This shaft carries a tool changer and leads three air lines at 8 bar into it while turning at 60 rev/min. Heights count from its foot.

- Foot: a block with a 16 mm pilot bore, five M5 screws at radius 14.5 (35, 95, 155, 215, 325°), three 5 mm dowels at radius 16 (65, 125, 185°) and air holes at radius 15.5 (290, 0, 250°).
- Bearings: 40 x 50 x 6 from 0 mm, 45 x 55 x 6 from 27.3 mm.
- Between them, PTFE seals on 40 mm part air channels at 11, 16.5 and 22 mm. Seals and bearings sit in the neck, a housing that stands still and reaches from the foot up to 32.5 mm.
- A 65 mm pulley bore hangs below 35.5 mm: M3 screws (0, 90, 180, 270°) and 5 mm dowels (42, 222°) at radius 36.5.
- A flange begins at 39.5 mm: eight M3 screws at radius 36.5, from 22.5°. Its 65 mm bearing ring rests at 41 mm.
- Inside: a 49 mm nut down to 37 mm, a 22 mm slip ring down to 16.5 mm, and its cores. A rubber sleeve 12.7 mm across, from 11 to 15 mm, must be gripped by the bore, as it turns the slip ring's rotor.

Worst loads: 2,500 N, 120 N m of torque, 55 N m of tilt. Forty a year.

PTFE seals need a hard, smooth track, and air must not rust it. So the shaft is 420 stainless steel, bought quenched and tempered, turned, with its 40 mm track induction hardened and ground to Ra 0.2.

The upper bearing has a seat of its own at 45 mm, so it passes over the track without scratching it. Each channel has a 2 mm cross hole, countersunk because the seals slide over it at assembly. It meets a 2.5 mm drilling that runs down to the foot.

The collar is 84 mm across and 3.6 thick. It takes the pulley from below and stands 0.4 mm off the flange, so its screws clamp the bearing ring and not the flange. The bore steps from 53 mm for the nut to 24 for the slip ring and 12 for the rubber sleeve and the cores.

For torque the thinnest link is the 2.7 mm web under the nut's room. At 48 mm diameter it has 407 mm², so 120 N m alone gives 5,000 / 407 = 12 MPa in shear. A tilt of 55 N m adds 55,000 / (π × 24² × 2.7) = 11 MPa on the worst side, and the pull of 2,500 N adds 2,500 / 407 = 6 MPa.

The web is flat, so tilt and pull also bend it, and that governs. They put 2,500 / (π × 48) + 55,000 / (π × 24²) = 47 N on each millimetre round the 48 mm diameter, and the collar's screws hold 12.5 mm further out. A strip of the web without help from the ring round it would see 47 × 12.5 / (2.7² / 6) = 480 MPa. Annealed 420 yields at about 345 MPa, so the bar must be quenched and tempered to a yield of at least 600 MPa.

The part in CadQuery (millimetres):

```python
"""Hollow shaft."""

import math
import cadquery as cq

EDGE = 0.3  # broken edges
LEAD = 0.5  # lead-in of seats and spigots
SEAL_LEAD = 1.2  # length of the foot's lead-in, which the PTFE seals pass, at under 30 degrees
SLIP = 0.03  # play of a dowel in the piece that comes off
DOWEL_D = 5
PITCH = {2: 0.4, 2.5: 0.45, 3: 0.5, 4: 0.7, 5: 0.8, 6: 1, 16: 1, 40: 1}
POINT = math.tan(math.radians(31)) / 2  # a 118 degree drill point, per diameter
REAM_RUNOUT = 1  # the drill goes so much deeper than the reamer


class Bore:
    """A hole as a drawing calls it out."""

    def __init__(self, d, depth, thread=0, reamed=False, sink=0):
        self.d = d
        self.depth = depth  # of the drill's full diameter; in a reamed hole, of the reamer's
        self.thread = thread  # tapped so deep
        self.reamed = reamed
        self.sink = sink  # diameter of a 90 degree countersink

    @property
    def drill(self):
        if self.reamed:
            return round(self.d) - (0.2 if self.d < 13 else 0.25)
        return round(self.d - (PITCH[self.d] if self.thread else 0), 2)


def polar(r, angle):
    return r * math.cos(math.radians(angle)), r * math.sin(math.radians(angle))


def circle(r, *angles):
    return [polar(r, a) for a in angles]


PLATE_T = 12
HALF_H = 28
FIXED_ADAPTER_T = 4
BLOCK_T = 13
NECK_SHOWN = 15  # from the block up to the pulley
PULLEY_W = 18
COLLAR_ROOM = 4  # from the pulley up to the flange
FLANGE_H = 14
RUN_GAP = 0.5
DISC_T = 4.5
Z_LOOSE = PLATE_T
Z_PART = Z_LOOSE + HALF_H
Z_ADAPTER = Z_PART + HALF_H
Z_BLOCK = Z_ADAPTER + FIXED_ADAPTER_T
Z_PULLEY = Z_BLOCK + BLOCK_T + NECK_SHOWN
Z_FLANGE = Z_PULLEY + PULLEY_W + COLLAR_ROOM
Z_DISC = Z_FLANGE + FLANGE_H + RUN_GAP
BEARING_OD = 65
BEARING_W = 10
LIP_T = 2.5
Z_BEARING = Z_FLANGE + FLANGE_H - LIP_T - BEARING_W
NUT_H = 4
PAD_H = 5
WELL_DEPTH = 11
Z_MOUNT = Z_DISC + DISC_T + PAD_H
RING_L = 36
Z_RING = Z_MOUNT - WELL_DEPTH
BOLT_R = 36.5
COLLAR_SCREWS = circle(BOLT_R, *[22.5 + 45 * k for k in range(8)])
PULLEY_SCREWS = circle(BOLT_R, 0, 90, 180, 270)
PULLEY_DOWELS = circle(BOLT_R, 222, 42)
SHAFT_D, SHAFT_BORE = 40, 12
SHAFT_SINK = 2.5  # shaft and neck stand so deep in the block
Z_SHAFT = Z_BLOCK + BLOCK_T - SHAFT_SINK
NECK_BEARING_W = 6
UPPER_BEARING_D = 45
SEAL_ZONE = 21  # between the neck's bearings
NECK_FLOAT = 0.3  # under the upper outer ring, so that the block never clamps the neck's bearings
TRACK_L = NECK_BEARING_W + SEAL_ZONE + NECK_FLOAT
JOURNAL_L = TRACK_L + NECK_BEARING_W
NOSE_D, NOSE_L = 16, 3  # the shaft's pilot in the block
UPPER_SHOULDER_D = UPPER_BEARING_D + 3
RELIEF_DEPTH, RELIEF_W = 0.3, 0.8  # grinding reliefs
RELIEFS = [(SHAFT_D, TRACK_L - RELIEF_W / 2), (UPPER_BEARING_D, JOURNAL_L - RELIEF_W / 2)]  # diameter and height
COLLAR_GAP = 0.4  # 0.18 at the least, so the screws always clamp the outer ring
COLLAR_D, COLLAR_T = 84, COLLAR_ROOM - COLLAR_GAP
COLLAR_Z = Z_PULLEY + PULLEY_W - Z_SHAFT
SPIGOT_Z = JOURNAL_L + RUN_GAP
SPIGOT_PLAY = 0.04
SHAFT_TOP = Z_BEARING - Z_SHAFT
NUT_ROOM_D, NUT_ROOM_Z = 53, SHAFT_TOP - NUT_H - RUN_GAP
RING_ROOM_D, RING_ROOM_Z = 24, Z_RING - RING_L - 1 - Z_SHAFT
SHAFT_SCREWS = circle(14.5, 35, 95, 155, 215, 325)
SHAFT_DOWELS = circle(16, 65, 125, 185)  # these three bear the changer's static torque without the screws' friction
SHAFT_THREAD = Bore(5, 10.6, thread=8.2, sink=5.4)
SHAFT_DOWEL_HOLE = Bore(DOWEL_D + SLIP, 7, reamed=True, sink=5.6)
COLLAR_HOLE = Bore(3.4, COLLAR_T + 0.5)
COLLAR_THREAD = Bore(3, COLLAR_T + 2, thread=COLLAR_T + 1, sink=3.4)
COLLAR_DOWEL_HOLE = Bore(DOWEL_D + SLIP, COLLAR_T + 0.5, reamed=True, sink=5.6)
AIR_D, CROSS_D = 2.5, 2  # air drillings
CHANNEL_PITCH = 5.5
CHANNELS = [11 + CHANNEL_PITCH * k for k in range(3)]  # unlock, lock, tool air; above the shaft's foot
STATION_R, STATION_SWING = 15.5, 25
STATIONS = (315 - STATION_SWING, 0, 225 + STATION_SWING)  # where each channel runs down the shaft
SHAFT_AIR_HOLES = [Bore(AIR_D, z + 1.2) for z in CHANNELS]
SHAFT_CROSS_HOLE = Bore(CROSS_D, SHAFT_D / 2 - STATION_R, sink=2.6)  # sunk, as the seals pass it at assembly


def corners(points):
    """A turned outline (diameter, z) with its chamfers drawn in; a third number chamfers that square corner."""
    out = []
    for k, (d, z, *c) in enumerate(points):
        if not c:
            out.append((d, z))
            continue
        for near in (points[k - 1], points[(k + 1) % len(points)]):
            run = math.hypot((near[0] - d) / 2, near[1] - z)
            out.append((d + (near[0] - d) * c[0] / run, z + (near[1] - z) * c[0] / run))
    return out


def turned(*points):
    """A turned piece, from the corners (diameter, z[, chamfer]) of its half section."""
    outline = [(d / 2, z) for d, z in corners(points)]
    return cq.Workplane("XZ").polyline(outline).close().revolve(360, (0, 0, 0), (0, 1, 0))


def groove(d, other_d, z, width):
    """The ring to cut for a groove between two diameters, about the height z."""
    return turned((d, z - width / 2), (other_d, z - width / 2), (other_d, z + width / 2), (d, z + width / 2))


def holes(bore, places):
    """The tools that cut a bore at each place, against the place's z."""
    wall = [(bore.sink, 0), (bore.d, (bore.d - bore.sink) / 2)] if bore.sink else [(bore.d, 0)]
    end = bore.depth + REAM_RUNOUT * bore.reamed
    if bore.drill != bore.d:
        wall += [(d, -(bore.thread or bore.depth)) for d in (bore.d, bore.drill)]
    wall += [(bore.drill, -end), (0, -end - POINT * bore.drill)]
    tool = turned((0, 0), *wall).val()
    return cq.Compound.makeCompound([tool.moved(place) for place in places])


def upward(points, z):
    """Places on a face that looks up."""
    return [cq.Location((x, y, z)) for x, y in points]


def downward(points, z):
    """Places on a face that looks down."""
    return [cq.Location((x, y, z), (1, 0, 0), 180) for x, y in points]


def outward(angle, r, z):
    """A place on a face that looks away from the axis; its x is level and its y points up."""
    return cq.Location((0, 0, 0), (0, 0, 1), angle) * cq.Plane((r, 0, z), (0, 1, 0), (1, 0, 0)).location


nose, spigot, collar_top = NOSE_D - SPIGOT_PLAY, BEARING_OD - SPIGOT_PLAY, COLLAR_Z + COLLAR_T
shaft = turned(
    (SHAFT_BORE, -NOSE_L, LEAD), (nose, -NOSE_L, LEAD), (nose, 0), (SHAFT_D - 2 * LEAD, 0), (SHAFT_D, SEAL_LEAD), (SHAFT_D, TRACK_L),
    (UPPER_BEARING_D, TRACK_L, LEAD), (UPPER_BEARING_D, JOURNAL_L), (UPPER_SHOULDER_D, JOURNAL_L), (UPPER_SHOULDER_D, SPIGOT_Z),
    (spigot, SPIGOT_Z, LEAD), (spigot, COLLAR_Z), (COLLAR_D, COLLAR_Z, EDGE), (COLLAR_D, collar_top, EDGE),
    (spigot, collar_top), (spigot, SHAFT_TOP, EDGE), (NUT_ROOM_D, SHAFT_TOP, EDGE), (NUT_ROOM_D, NUT_ROOM_Z),
    (RING_ROOM_D, NUT_ROOM_Z, EDGE), (RING_ROOM_D, RING_ROOM_Z), (SHAFT_BORE, RING_ROOM_Z, LEAD),
)
for d, z in RELIEFS:
    shaft = shaft.cut(groove(d - 2 * RELIEF_DEPTH, d + 1, z, RELIEF_W))
shaft = shaft.cut(holes(SHAFT_THREAD, downward(SHAFT_SCREWS, 0)))
shaft = shaft.cut(holes(SHAFT_DOWEL_HOLE, downward(SHAFT_DOWELS, 0)))
for angle, z, bore in zip(STATIONS, CHANNELS, SHAFT_AIR_HOLES):
    shaft = shaft.cut(holes(bore, downward([polar(STATION_R, angle)], 0)))
    shaft = shaft.cut(holes(SHAFT_CROSS_HOLE, [outward(angle, SHAFT_D / 2, z)]))
shaft = shaft.cut(holes(COLLAR_HOLE, upward(COLLAR_SCREWS, collar_top)))
shaft = shaft.cut(holes(COLLAR_THREAD, upward(PULLEY_SCREWS, collar_top)))
shaft = shaft.cut(holes(COLLAR_DOWEL_HOLE, upward(PULLEY_DOWELS, collar_top)))

result = shaft
```
